The stage's moving table has four posts that carry the user's load. A lid must close the frame round them. Millimetres from the frame's centre; y is the direction of travel.
- Recess: 55 x 51 (x, y), corners R12.5, 1.5 deep, with a ledge to lie on. The mechanism is 0.3 below the ledge.
- Posts: 4.4 across at (±20, ±13.5), ending 2 above the ledge. They move ±0.45 along y at the stops and must never touch.
- Tapped M2 holes in the ledge at (±5, 22.2) and (±20.5, -21).
- Nothing may stand as high as the posts.
- It keeps fingers from 150 V parts and is wiped with isopropanol.
- 200 a year.

Flat 304 sheet of 1.5 mm fills the recess flush and leaves the posts 0.5 mm proud. The laser cuts the outline and openings without a die, and the countersinks follow.

The outline is 54.5 x 50.5 mm with 12.25 mm corners, which gives 0.25 mm of play all round. The openings are slots of 5.2 x 6 mm, long in the direction of travel. With the lid centred they leave 0.4 mm beside a post, and 0.35 mm beyond it at the stops. If the lid shifts by its full play, the posts are still free, and no gap admits a finger.

The screw holes are 2.5 mm. Their 4.5 mm countersinks centre the lid on the screws, sink the heads below the surface and leave a 0.5 mm land.

The part in FreeCAD (millimetres):

```python
"""Top cover."""

import FreeCAD as App
import Part
from FreeCAD import Vector

RECESS_W, RECESS_L, RECESS_R = 55, 51, 12.5
TOP_T = 1.5
TOP_PLAY = 0.25
TOP_HOLE = 2.5
TOP_CSK = 4.5
OPENING_W, OPENING_L = 5.2, 6  # round each boss, long in the way of travel
TOP_SCREWS = [(side * x, y) for x, y in [(5, 22.2), (20.5, -21)] for side in (-1, 1)]
BOSS_X = 20
BOSS_Y = 13.5
BOSSES = [(x, y) for x in (-BOSS_X, BOSS_X) for y in (-BOSS_Y, BOSS_Y)]

width = RECESS_W - 2 * TOP_PLAY
length = RECESS_L - 2 * TOP_PLAY
cover = Part.makeBox(width, length, TOP_T, Vector(-width / 2, -length / 2, 0))
corners = [e for e in cover.Edges if e.BoundBox.ZLength > TOP_T / 2]
cover = cover.makeFillet(RECESS_R - TOP_PLAY, corners)

cutters = []
r = OPENING_W / 2
s = (OPENING_L - OPENING_W) / 2  # from the middle to each arc's centre
for x, y in BOSSES:
    slot = Part.Wire([
        Part.LineSegment(Vector(x + r, y - s, 0), Vector(x + r, y + s, 0)).toShape(),
        Part.Arc(Vector(x + r, y + s, 0), Vector(x, y + s + r, 0), Vector(x - r, y + s, 0)).toShape(),
        Part.LineSegment(Vector(x - r, y + s, 0), Vector(x - r, y - s, 0)).toShape(),
        Part.Arc(Vector(x - r, y - s, 0), Vector(x, y - s - r, 0), Vector(x + r, y - s, 0)).toShape(),
    ])
    cutters.append(Part.Face(slot).extrude(Vector(0, 0, TOP_T)))

csk_depth = (TOP_CSK - TOP_HOLE) / 2  # 90 degree countersink
for x, y in TOP_SCREWS:
    cutters.append(Part.makeCylinder(TOP_HOLE / 2, TOP_T, Vector(x, y, 0)))
    cutters.append(Part.makeCone(TOP_HOLE / 2, TOP_CSK / 2, csk_depth, Vector(x, y, TOP_T - csk_depth)))

for cutter in cutters:
    cover = cover.cut(cutter)

result = cover.removeSplitter()
Part.show(result)
```
